One circuit board rides on a welding robot and reads the position of all six motors. It needs a housing: 400 a year.

The board is 200 × 90 × 1.6 mm, held by six M3 screws at x = −94, 0 and 94, y = ±39 from its centre. Seven cables come in through glands in a flat aluminium plate on the robot's column, and that plate closes the housing's open side. The plugs and the cables' bends need 35 mm above the board. The plate has four M5 threads at x = ±135, y = ±36.

Dust and splashes must stay out (IP54), and a 350 A welding cable runs right past. That cable, about 33 mm thick, has to be tied to the housing's outside, about 50 mm from the middle, with an M5 screw. There it slants at 37° to the housing's long side, on a tie mount with a foot of 16 × 31 mm. Fitters take the housing off with the board in it. Up to 300 × 130 × 70 mm is free.

With a welding cable alongside, I want metal all round the signals, so this is a box of A356, sand cast with 4 mm walls. Plastic would need a separate screen, and folded sheet would leave corners to seal.

The shell is 250 × 108 mm and 52 mm deep. The board stands on six cast posts, milled to one height 10 mm from the outer back. That leaves 40 mm above it for plugs and cable bends.

The joint face has a groove 3 mm wide and 1.5 mm deep for a 2 mm O-ring cord. The four M5 screws sit outside the groove, in flanges at the ends, so no screw hole needs sealing. The flange is 286 × 116 mm overall.

For the welding cable there is a pad on the back, 7 mm high, with a blind M5 thread. A boss inside backs it up, because the drill for that thread goes 13.4 mm deep, and pad and wall together are only 11 mm. The posts' M3 holes are blind too, so nothing leaks through the back.

CAD program (CadQuery, mm):

```python
"""Resolver box."""

import math
import cadquery as cq

PITCH = {3: 0.5, 5: 0.8}
CLEARANCE = {5: 5.5}

DRAFT, STOCK = 2, 3
BOX_LENGTH = 250
BOX_HEIGHT = 108
BOX_DEPTH = 52
BOX_WALL = 4
BOX_LIP = 18
BOX_FLANGE = 7
BOX_OUTLINE = (BOX_LENGTH, BOX_HEIGHT, 10)  # also the middle of its O-ring's groove
BOX_RIM = (BOX_LENGTH + 2 * BOX_LIP, BOX_HEIGHT + 2 * BOX_WALL, 8)
BOX_GROOVE, BOX_GROOVE_DEPTH = 3, 1.5
BOX_SPOT_FACE = (12, 1)
BOX_SCREWS = [(sx * (BOX_LENGTH / 2 + 10), sy * 36) for sx in (1, -1) for sy in (1, -1)]
TIE_MOUNT, LEAD_PAD, LEAD_SLOPE = (16, 31, 3), 7, 37
LEAD_TIE = (53, -8, -LEAD_PAD)
STANDOFF = 10
BOARD_SCREWS = [(x, s * 39) for x in (-94, 0, 94) for s in (1, -1)]


def outline(size, grow=0):
    """A rectangle with round corners: length, width and corner radius."""
    length, width, r = size
    return cq.Sketch().rect(length + 2 * grow, width + 2 * grow).vertices().fillet(r + grow).reset()


def drafted(size, z, height, grow=0, draft=DRAFT):
    """A pad that stands on the level z (hangs under it, if height is negative), with draft."""
    base = outline(size, grow).moved(cq.Location(cq.Vector(0, 0, z)))
    tip = outline(size, grow - abs(height) * math.tan(math.radians(draft))).moved(cq.Location(cq.Vector(0, 0, z + height)))
    return cq.Workplane("XY").placeSketch(base, tip).loft(ruled=True)


def boss(d, height):
    """A round boss with draft, d across at its tip."""
    return cq.Solid.makeCone(d / 2 + height * math.tan(math.radians(DRAFT)), d / 2, height)


def tapped(d, depth, sink=()):
    """The room of a tapped hole with its core drilled ahead; sink is a counterbore (d, depth)."""
    r, core, deep = d / 2, d - PITCH[d], depth + 2 * PITCH[d]
    mouth = [(0, 1), (sink[0] / 2, 1), (sink[0] / 2, -sink[1]), (r, -sink[1])] if sink else [(0, 1), (r, 1)]
    end = [(r, -depth), (core / 2, -depth), (core / 2, -deep), (0, -deep - 0.3 * core)]
    return cq.Workplane("XZ").polyline(mouth + end).close().revolve(360, (0, 0, 0), (0, 1, 0))


# the cast skin
lead_mount = (
    drafted(TIE_MOUNT, 0, LEAD_PAD + 1, draft=-10)
    .translate((0, -8.5, 0))
    .rotate((0, 0, 0), (0, 0, 1), -LEAD_SLOPE)
    .translate(LEAD_TIE)
)
skin = (
    drafted(BOX_OUTLINE, BOX_DEPTH + STOCK, -BOX_DEPTH - STOCK, draft=1.5)
    .faces("<Z").edges().fillet(3)
    .union(drafted(BOX_RIM, BOX_DEPTH + STOCK, -BOX_FLANGE - STOCK))
    .union(lead_mount)
)

# the room inside, less the bosses that stand in it
board_boss = boss(8, STANDOFF + 2)
lead_boss = boss(12, STANDOFF - 2)
room = (
    drafted(BOX_OUTLINE, BOX_DEPTH + STOCK, BOX_WALL - BOX_DEPTH - STOCK, -BOX_WALL, 1.5)
    .faces("<Z").edges().fillet(2)
    .cut(cq.Workplane("XY").pushPoints(BOARD_SCREWS).eachpoint(lambda loc: board_boss.moved(loc)))
    .cut(cq.Workplane(obj=lead_boss).translate((LEAD_TIE[0], LEAD_TIE[1], 0)))
)

# the joint face and its O-ring groove
stock = cq.Workplane("XY", origin=(0, 0, BOX_DEPTH)).rect(2 * BOX_LENGTH, 2 * BOX_HEIGHT).extrude(2 * STOCK)
groove = (
    cq.Workplane("XY", origin=(0, 0, BOX_DEPTH))
    .placeSketch(outline(BOX_OUTLINE, BOX_GROOVE / 2))
    .extrude(-BOX_GROOVE_DEPTH)
    .cut(
        cq.Workplane("XY", origin=(0, 0, BOX_DEPTH))
        .placeSketch(outline(BOX_OUTLINE, -BOX_GROOVE / 2))
        .extrude(-BOX_GROOVE_DEPTH)
    )
)

# screw holes
lead_thread = tapped(5, 10.5).rotate((0, 0, 0), (1, 0, 0), 180).translate(LEAD_TIE)
board_thread = tapped(3, 7.5, sink=(10, 2)).translate((0, 0, STANDOFF + 2)).val()
board_threads = cq.Workplane("XY").pushPoints(BOARD_SCREWS).eachpoint(lambda loc: board_thread.moved(loc))
flange_holes = (
    cq.Workplane("XY", origin=(0, 0, BOX_DEPTH - BOX_FLANGE))
    .pushPoints(BOX_SCREWS)
    .circle(CLEARANCE[5] / 2)
    .extrude(BOX_FLANGE + 1)
)
spot_faces = (
    cq.Workplane("XY", origin=(0, 0, BOX_DEPTH - BOX_FLANGE - 1))
    .pushPoints(BOX_SCREWS)
    .circle(BOX_SPOT_FACE[0] / 2)
    .extrude(BOX_SPOT_FACE[1] + 1)
)

result = (
    skin.cut(room)
    .cut(stock)
    .cut(groove)
    .cut(lead_thread)
    .cut(board_threads)
    .cut(flange_holes)
    .cut(spot_faces)
)
```
